Needed 3,000 times a year, this rod carries an air cylinder's thrust of up to 5,027 N from the piston to a tool plate, and a pull of 10.4 kN on the piston joint at the worst stop. From its plate end, which sits 3 mm deep in a 25.2 mm pilot and takes an M12 screw 19 mm in, a 25 mm seal and bush start at 23 mm when retracted and move away from that end as it extends, and the piston's face bears at 92.5 mm. The piston has a 16 mm bore through a 7 mm hub with a 0.5 mm chamfer, under a 2.5 mm washer and a 14.1 mm high M14 x 1.5 lock nut tightened to 30 kN; a cover leaves 26.5 mm beyond the bearing face, and the rod must be held against turning while screws are tightened.

A seal and bush run on this rod, so it is bought as hardened, ground and chromed 25 mm bar, and only the ends are cut.

At 92.5 mm a shoulder takes the piston. A 6 mm long spigot centres it within the 7 mm hub, and the 0.5 mm fillet at its root fits the piston's chamfer. The M14 stud ends 25.5 mm past the shoulder: the nut's top is at 23.6, and 1 mm remains before the cover.

The thread relief is the weakest section. At 11.7 mm diameter the tightening load gives 30,000 / 107.5 = 279 MPa. That preload keeps the joint closed against the 10.4 kN pull.

Two flats, 22 mm across and 13 mm long, take a spanner. With 3 mm hidden in the plate, 10 mm stays in reach, and they end 10 mm short of the seal. A tapered nose leads the seal on, and a cap keeps it off the edges of the flats at assembly.

CAD program (build123d, mm):

```python
"""Piston rod."""

import math
from build123d import *

STROKE = 30  # the rings' end play and the bumpers' give add 0.9 at 5 bar and 1.5 at 10
PLATE_T = 22
GAP = 18  # plate to body, retracted; a pinch point that the machine guards
ROD_D = 25
ROD_PLAY = 0.03  # off all three rods, which are hard-chromed f7 bar
CHAMFER = 0.5  # fillet at the spigot's root, and width a side of the cone at its end
EDGE = 0.2  # broken edges of turned pieces
DRILL_POINT = 140
LEAD_ANGLE = 30  # cones that a seal passes, from the axis
RING_LIP = 3.5  # end face to retaining ring
RING_T = 2.5
M12 = 12
M12_DRILL = 10.2
M12_SINK = 12.6
SEAT_L = 3
ROD_THREAD, ROD_DRILL = 23, 28  # depths
NOSE_R, NOSE_L = 1.5, 2.5  # lead-in for bushes and seals
FLATS_AF, FLATS_L = 22, 13  # spanner flats of the piston rod
SPIGOT_D, SPIGOT_PLAY, SPIGOT_L = 16, 0.03, 6  # carries the piston
STUD_D = 14
STUD_L = 19.5
RELIEF_D, RELIEF_W, RELIEF_R = 11.7, 3.8, 0.8  # DIN 76 form B
COLLAR_L = 15.5
SPACER_L = 20  # with its bumper; shortens the travel of the 50 mm body
BODY_Z = PLATE_T + GAP
ROD_Z = PLATE_T - SEAT_L
COLLAR_Z = BODY_Z + RING_LIP + RING_T
SPACER_Z = COLLAR_Z + COLLAR_L
PISTON_Z = SPACER_Z + SPACER_L + STROKE
ROD_L = PISTON_Z - ROD_Z
ON_FLOOR = (Align.CENTER, Align.CENTER, Align.MIN)


def tan(degrees):
    return math.tan(math.radians(degrees))


def lead(width):
    """The length of a lead-in that narrows by this width a side."""
    return width / tan(LEAD_ANGLE)


def half_section(*points):
    """A closed outline of (radius, z) points, to revolve about Z."""
    with BuildSketch(Plane.XZ) as section:
        with BuildLine():
            Polyline(*points, close=True)
        make_face()
    return section.sketch


def circles(part, d, z=None):
    """The round edges of one diameter about Z, at one height if given."""
    found = part.edges().filter_by(GeomType.CIRCLE).filter_by(lambda e: abs(e.radius - d / 2) < 1e-4)
    return found if z is None else found.filter_by(lambda e: abs(e.arc_center.Z - z) < 1e-4)


def drilled(d, depth):
    """The room of a drilled hole with its point, down from z = 0."""
    with BuildPart() as hole:
        revolve(half_section((0, 0), (d / 2, 0), (d / 2, -depth), (0, -depth - d / 2 / tan(DRILL_POINT / 2))), Axis.Z)
    return hole.part


def stepped(d, depth, sink, drill=None, drill_depth=None):
    """The room of a countersunk thread or reamed hole, down from z = 0, with the drilling that runs on under it."""
    with BuildPart() as hole:
        revolve(half_section((0, 0), (sink / 2, 0), (d / 2, (d - sink) / 2), (d / 2, -depth), (0, -depth)), Axis.Z)
        if drill:
            add(drilled(drill, drill_depth))
    return hole.part


def bolt_thread():
    """The M12 hole in the plate end of a rod."""
    return stepped(M12, ROD_THREAD, M12_SINK, M12_DRILL, ROD_DRILL).rotate(Axis.X, 180)


r, spigot, stud = (ROD_D - ROD_PLAY) / 2, (SPIGOT_D - SPIGOT_PLAY) / 2, STUD_D / 2
neck, top = ROD_L + SPIGOT_L, ROD_L + SPIGOT_L + STUD_L
with BuildPart() as rod:
    revolve(half_section(
        (0, 0), (r - NOSE_R, 0), (r, NOSE_L), (r, ROD_L - EDGE), (r - EDGE, ROD_L), (spigot, ROD_L), (spigot, neck - lead(CHAMFER)), (spigot - CHAMFER, neck),
        (RELIEF_D / 2, neck), (RELIEF_D / 2, neck + RELIEF_W - lead(stud - RELIEF_D / 2)), (stud, neck + RELIEF_W), (stud, top - 1), (stud - 1, top), (0, top)), Axis.Z)
    fillet(circles(rod, RELIEF_D, neck), RELIEF_R)
    fillet(circles(rod, 2 * spigot, ROD_L), CHAMFER)
    add(bolt_thread(), mode=Mode.SUBTRACT)
    with Locations((-ROD_D / 2 - FLATS_AF / 2, 0), (ROD_D / 2 + FLATS_AF / 2, 0)):
        Box(ROD_D, ROD_D, FLATS_L, align=ON_FLOOR, mode=Mode.SUBTRACT)

result = rod.part
```
